- A DN100 ISO-K flange (ISO 1609) for the pump end of a vacuum adapter. It seals on an O-ring and is clamped from behind.
- All heights run from the back face, z = 0; the sealing face is at z = 12 mm. Rim 130 mm across.
- Centring ring: enters a 102 mm recess, 4.5 mm deep. Its 5.3 mm cord lies on the flat face outside that.
- Claws: hook into the back between 115 and 125 mm across, 2 mm deep.
- Bolted collar, at some sites: retained by a 3 mm wire ring, half sunk in the rim at z = 7 mm.
- Tube: 101.6 mm outside, 97.4 mm bore, 0.4 mm outer chamfer; it enters from the back and ends at z = 5.5 mm. The joint is closed from the bore.
- Carries 900 N of air load, a 200 N pump centred 150 mm beyond the face, and 2,000 N m if its rotor seizes.
- High vacuum inside, no trapped gas, 150 °C bakes.
- Yearly need: 300.

Every feature here is round, so the flange is turned complete from a ring of stainless 304 in two chuckings, with no milling. Turning also leaves circular marks on the sealing face, which do not lead gas across the O-ring.

The 12 mm thickness divides into a 5.5 mm tube socket, a 2 mm lip and the 4.5 mm centring recess. The lip is close to the tube's 2.1 mm wall, so a TIG weld in the bore melts both evenly. The weld must fuse the whole butt, which the tube's chamfer narrows to 1.7 mm. At full twist it then carries 2,000,000 / (2π x 49.55² x 1.7) = 76 MPa of shear, about two thirds of the shear yield when cold and still below the roughly 82 MPa left at 150 °C. The socket is 101.9 mm across, and its gap opens to the air, so it holds no gas against the vacuum.

The claw groove has 0.5 mm corner radii for the tool's nose. A half-round rim groove of 1.5 mm radius seats the wire ring. The face ends in a 1 mm bevel at 20 degrees, which still leaves a flat nearly 13 mm wide for the cord.

The model, in CadQuery:

```python
"""ISO-K flange. Back with the tube socket on z = 0, sealing face on top."""

from math import radians, tan
import cadquery as cq

RIM_CHAMFER = 0.5
EDGE_BREAK = 0.2
CORNER_R = 0.5  # inside corners of the socket, centring recess and claw groove
TUBE_D = 101.6
TUBE_WALL = 2.1
SOCKET_PLAY = 0.3  # stays open to the air, so that it traps no gas
BORE_D = TUBE_D - 2 * TUBE_WALL
SOCKET_D = TUBE_D + SOCKET_PLAY
WELD_LIP = 2  # the tube end butts on a lip about as thick as its wall, so that both melt together
ISO_D = 130
ISO_T = 12
CENTRING_D = 102
CENTRING_DEPTH = 4.5
ISO_SOCKET_DEPTH = ISO_T - CENTRING_DEPTH - WELD_LIP
LIP_CHAMFER = 0.5
FACE_BEVEL_W = 1
FACE_BEVEL_ANGLE = 20
FACE_BEVEL_H = FACE_BEVEL_W * tan(radians(FACE_BEVEL_ANGLE))
RING_GROOVE_R = 1.5
RING_GROOVE_Z = 7  # from the back
RING_GROOVE_CHAMFER = 0.3
CLAW_GROOVE_INNER_D = 115
CLAW_GROOVE_OUTER_D = 125
CLAW_GROOVE_DEPTH = 2


def round_edges(piece, diameter, *heights):
    """The circular edges of this diameter at these heights."""
    return [edge for edge in piece.edges("%CIRCLE").vals() for z in heights
            if abs(2 * edge.radius() - diameter) < 0.01 and abs(edge.Center().z - z) < 0.01]


flange = (
    cq.Workplane("XZ")
    .polyline([(0, 0), (ISO_D / 2, 0), (ISO_D / 2, ISO_T - FACE_BEVEL_H), (ISO_D / 2 - FACE_BEVEL_W, ISO_T),
               (0, ISO_T)])
    .close()
    .revolve(360, (0, 0, 0), (0, 1, 0))
)
# Centring recess and tube socket, with the weld lip between them
flange = flange.faces(">Z").workplane().cboreHole(BORE_D, CENTRING_D, CENTRING_DEPTH)
flange = flange.cut(cq.Workplane("XY").circle(SOCKET_D / 2).extrude(ISO_SOCKET_DEPTH))
# Claw groove
flange = flange.cut(
    cq.Workplane("XY")
    .circle(CLAW_GROOVE_OUTER_D / 2)
    .circle(CLAW_GROOVE_INNER_D / 2)
    .extrude(CLAW_GROOVE_DEPTH)
)
# Half-round groove for the retaining ring of a bolted collar
flange = flange.cut(
    cq.Workplane(obj=cq.Solid.makeTorus(ISO_D / 2, RING_GROOVE_R, cq.Vector(0, 0, RING_GROOVE_Z), cq.Vector(0, 0, 1)))
)
lip_top = ISO_T - CENTRING_DEPTH
flange = flange.newObject(round_edges(flange, ISO_D, 0)).chamfer(RIM_CHAMFER)
flange = flange.newObject(
    round_edges(flange, ISO_D, RING_GROOVE_Z - RING_GROOVE_R, RING_GROOVE_Z + RING_GROOVE_R)
).chamfer(RING_GROOVE_CHAMFER)
flange = flange.newObject(round_edges(flange, BORE_D, lip_top)).chamfer(LIP_CHAMFER)
flange = flange.newObject(
    round_edges(flange, SOCKET_D, 0) + round_edges(flange, CENTRING_D, ISO_T)
    + round_edges(flange, CLAW_GROOVE_INNER_D, 0) + round_edges(flange, CLAW_GROOVE_OUTER_D, 0)
).chamfer(EDGE_BREAK)
flange = flange.newObject(
    round_edges(flange, SOCKET_D, ISO_SOCKET_DEPTH) + round_edges(flange, CENTRING_D, lip_top)
    + round_edges(flange, CLAW_GROOVE_INNER_D, CLAW_GROOVE_DEPTH)
    + round_edges(flange, CLAW_GROOVE_OUTER_D, CLAW_GROOVE_DEPTH)
).fillet(CORNER_R)

result = flange
```
